This piece encloses a freezer rack for twelve boxes at top, back and underside, and keeps its grid square. Datum: middle of the underside; x along the rack, y to the rear, z up.

- Outside: y ±69.85, z 0 to 155.7. The front is open.
- Boxes, 86 mm wide, 33 mm high, 1.25 N, stand in columns at x 0 and ±93, rows centred at z 20.5 and every 38.25 above. A gloved finger must push each forward from behind.
- Shelf tabs, 10 × 0.5 mm: 25 mm each side of column centres, z 39.6, 77.85, 116.1.
- Divider tabs, 0.5 × 10 mm: x ±46.5, z 20.35 and 135.35.
- End walls: 1 mm sheet, inside fold radius 1, outer faces x ±140.25; 3 mm locating pins at x ±133.75, z 45.85 and 109.85.
- Weld flanges, 12 mm wide: the end walls' point inward at top, bottom and rear, the dividers' to the left at top and bottom.
- 3 mm rods enter from above at each column centre and 21 mm left of it, y -63.85.
- -80 to 121 °C, detergent; 500 g at most.
- 1,000 a year.

Top, back and floor are one folded channel, so no seam runs along the rack and the back ties top to floor against skewing. Stainless 304 suits the cold, steam and detergent. In 0.5 mm sheet the piece weighs about 450 g; 0.8 mm would pass 700 g.

It is laser cut, which makes every opening in one setting, then folded twice at 0.8 mm inside radius. The inside width of 154.7 mm exceeds the 139.7 mm legs, so a tall, slim punch can make the second fold.

The length is 276.5 mm, ending where the end walls' folds begin. Each box gets a 25 mm finger hole. Tab slots are 0.2 mm larger than the tabs each way, which places the panels without forcing them. The rod holes are 4.5 mm, loose enough for frost. The front corners are rounded 2 mm for hands. Shallow dents mark the spot welds that join the walls.

CAD program (build123d, mm):

```python
"""Shell. Top, back and floor in one channel; origin under the middle of the floor."""

from build123d import *

DEPTH, HEIGHT = 139.7, 155.7
COLUMNS, ROWS = 3, 4
COLUMN_PITCH = 93            # a bay takes a 96-tube PCR box: 91 x 37 x 130.5 clear at least
THIN, THIN_R = 0.5, 0.8      # sheet of shell, dividers and shelves, and inside radius of its folds
THICK, THICK_R = 1, 1        # the same for the end walls
PLAY = 0.2                   # of walls in the shell, shelves between walls and tabs in slots
CORNER_R = 2                 # free corners that hands and boxes meet
FINGER_HOLE = 25             # behind each bay: a gloved finger pushes the box out
TAB = 10
SHELF_TAB_PITCH, DIVIDER_TAB_PITCH = 50, 115
PILOT_D, PILOT_PITCH = 3, 64  # pins hold an end wall to the back for welding
WELD_D, WELD_DENT = 3.5, 0.1
WELD_INSET, WELD_PITCH = 6.5, 63
ROD_SPAN = 21
ROD_HOLE, ROD_INSET = 4.5, 6
WALL_HEIGHT = HEIGHT - 2 * THIN - PLAY
ROW_PITCH = (WALL_HEIGHT - 2 * THICK + THIN) / ROWS  # four bays of one clear height between the end wall's flanges
END_X = (COLUMNS * COLUMN_PITCH - THIN) / 2 + THICK
SHELL_LENGTH = 2 * (END_X - THICK - THICK_R)     # the end walls' folds stand out of the shell
FRONT, BACK = -DEPTH / 2, DEPTH / 2 - THIN       # open side, inner face of the back
ROD_Y = FRONT + ROD_INSET
COLUMN_X = [(i - (COLUMNS - 1) / 2) * COLUMN_PITCH for i in range(COLUMNS)]
ROW_Z = [HEIGHT / 2 + (i - (ROWS - 1) / 2) * ROW_PITCH for i in range(ROWS)]
DIVIDER_X = [x + COLUMN_PITCH / 2 for x in COLUMN_X[:-1]]
SHELF_Z = [z + (ROW_PITCH + THIN) / 2 for z in ROW_Z[:-1]]
TOP_HOLES = [(x - leg, ROD_Y) for x in COLUMN_X for leg in (ROD_SPAN, 0)]
SIDES = (-1, 1)
FINGER_HOLES = [(x, z) for x in COLUMN_X for z in ROW_Z]
SHELF_SLOTS = [(x + s * SHELF_TAB_PITCH / 2, z - THIN / 2) for x in COLUMN_X for s in SIDES for z in SHELF_Z]
DIVIDER_SLOTS = [(x, (HEIGHT + s * DIVIDER_TAB_PITCH) / 2) for x in DIVIDER_X for s in SIDES]
PILOT_HOLES = [(end * (END_X - WELD_INSET), (HEIGHT + s * PILOT_PITCH) / 2) for end in SIDES for s in SIDES]
WELD_X = [WELD_INSET - END_X, *[x + THIN / 2 - WELD_INSET for x in DIVIDER_X], END_X - WELD_INSET]
WELD_ROW = [-WELD_PITCH, 0, WELD_PITCH]


def weld_dents(plane, points):
    """The electrode's dents in the piece being built, on a face that lies in the plane."""
    with Locations(plane), Locations(*points):
        Cylinder(WELD_D / 2, 2 * WELD_DENT, mode=Mode.SUBTRACT)


mid = THIN / 2
back = Plane.XZ.offset(-DEPTH / 2)
with BuildPart() as shell:
    with BuildSketch(Plane.YZ):
        with BuildLine():
            FilletPolyline((FRONT, mid), (BACK + mid, mid), (BACK + mid, HEIGHT - mid), (FRONT, HEIGHT - mid), radius=THIN_R + mid)
        trace(line_width=THIN)
    extrude(amount=SHELL_LENGTH / 2, both=True)
    fillet(shell.edges().filter_by(Axis.Z).group_by(Axis.Y)[0], CORNER_R)
    with Locations(Plane.XY.offset(HEIGHT)), Locations(*TOP_HOLES):
        Hole(ROD_HOLE / 2, THIN)
    with BuildSketch(back):  # the back and its openings
        with Locations(*FINGER_HOLES):
            Circle(FINGER_HOLE / 2)
        with Locations(*PILOT_HOLES):
            Circle(PILOT_D / 2)
        with Locations(*SHELF_SLOTS):
            Rectangle(TAB + PLAY, THIN + PLAY)
        with Locations(*DIVIDER_SLOTS):
            Rectangle(THIN + PLAY, TAB + PLAY)
    extrude(amount=THIN, mode=Mode.SUBTRACT)
    for z in (0, HEIGHT):  # welds in top, floor and back
        weld_dents(Plane.XY.offset(z), [(x, y) for x in WELD_X for y in WELD_ROW])
    weld_dents(back, [(x, HEIGHT / 2 + z) for x in (WELD_X[0], WELD_X[-1]) for z in WELD_ROW])

result = shell.part
```
